What we need is a floating piston that separates oil from air in a damper's reservoir. It moves as the damper's rod goes in and out and as the oil warms.

It runs in a reamed 20 mm bore in aluminium, between two end faces 29.5 mm apart, and needs at least 19 mm of free travel. Oil comes in by a 4.2 mm port in the bore's wall, centred 2.2 mm from the oil-side end face, and leaves by a valve in an M12 hole in the middle of that face. The seal must not cross the port. On the air side a coil spring, 14.8 mm outside, pushes it toward the oil and must stay centred. Oil pressure is only 0.6 to 2 bar, but the piston must seal and move freely from -15 to 80 C, because sticking would starve the damper. Make 1,500 a year.

At 2 bar the load is only 63 N, so low friction matters more than strength. Acetal slides on aluminium without scoring it, and the part is turned from bar.

Acetal grows faster than the bore. From 20 to 80 C the difference is about 87 x 10⁻⁶ x 20 x 60 = 0.10 mm. The piston is therefore 19.75 mm in diameter: of its 0.25 mm of play, 0.15 is left in hot oil. An O-ring of 1.5 mm cord closes the gap.

Total height is 8 mm, which leaves 21.5 mm of travel. A pocket of 15.4 mm, 4 deep, holds the spring inside that height. Between pocket and seal groove the wall is 1.1 mm, enough at this pressure. On the oil side a 16 mm nose, 2 mm high, meets the end face round the valve's hole. There it still keeps the seal's groove 0.35 mm clear of the port.

The model, in FreeCAD:

```python
"""Reservoir piston. Z points to the oil; the bore's end faces lie at z = -7 and 22.5, and the piston is drawn between them, from 9 to 17."""

import FreeCAD as App
import Part
from FreeCAD import Vector

EDGE = 0.5  # lead-in chamfer


def half_section(corners):
    """The face of a turned piece, through (radius, z)."""
    points = [Vector(r, 0, z) for r, z in corners]
    return Part.Face(Part.makePolygon(points + points[:1]))


def groove(r, z, root, width):
    """Corners of a groove in a half section, for z rising."""
    return [(r, z - width / 2), (root, z - width / 2), (root, z + width / 2), (r, z + width / 2)]


SEAT = {1: (0.8, 1.4), 1.5: (1.2, 2.1), 2: (1.65, 2.7)}  # O-ring cord: height when squeezed, width of its groove
TANK_D = 20
TANK_TOP = 22.5
TANK_PISTON_Z = 9
TANK_SPRING_TOP = 13
OIL_RESERVE = 5.5
TANK_RING_Z = TANK_PISTON_Z + 2.3
TANK_PLAY = 0.25  # the acetal reservoir piston grows more than its bore, and stays free in hot oil


def ring_groove(bore, z, cord, play=0.1):
    """The groove of an O-ring that seals outward in this bore."""
    return groove((bore - play) / 2, z, bore / 2 - SEAT[cord][0], SEAT[cord][1])


TANK_R = (TANK_D - TANK_PLAY) / 2
TANK_CUP_R = 7.7
TANK_PISTON = [(0, TANK_SPRING_TOP), (TANK_CUP_R, TANK_SPRING_TOP), (TANK_CUP_R, TANK_PISTON_Z), (TANK_R, TANK_PISTON_Z), *ring_groove(TANK_D, TANK_RING_Z, 1.5, TANK_PLAY), (TANK_R, TANK_PISTON_Z + 5.5),
               (TANK_R - EDGE, TANK_PISTON_Z + 6), (8, TANK_PISTON_Z + 6), (8, TANK_TOP - OIL_RESERVE), (0, TANK_TOP - OIL_RESERVE)]

result = half_section(TANK_PISTON).revolve(Vector(0, 0, 0), Vector(0, 0, 1), 360)
Part.show(result)
```
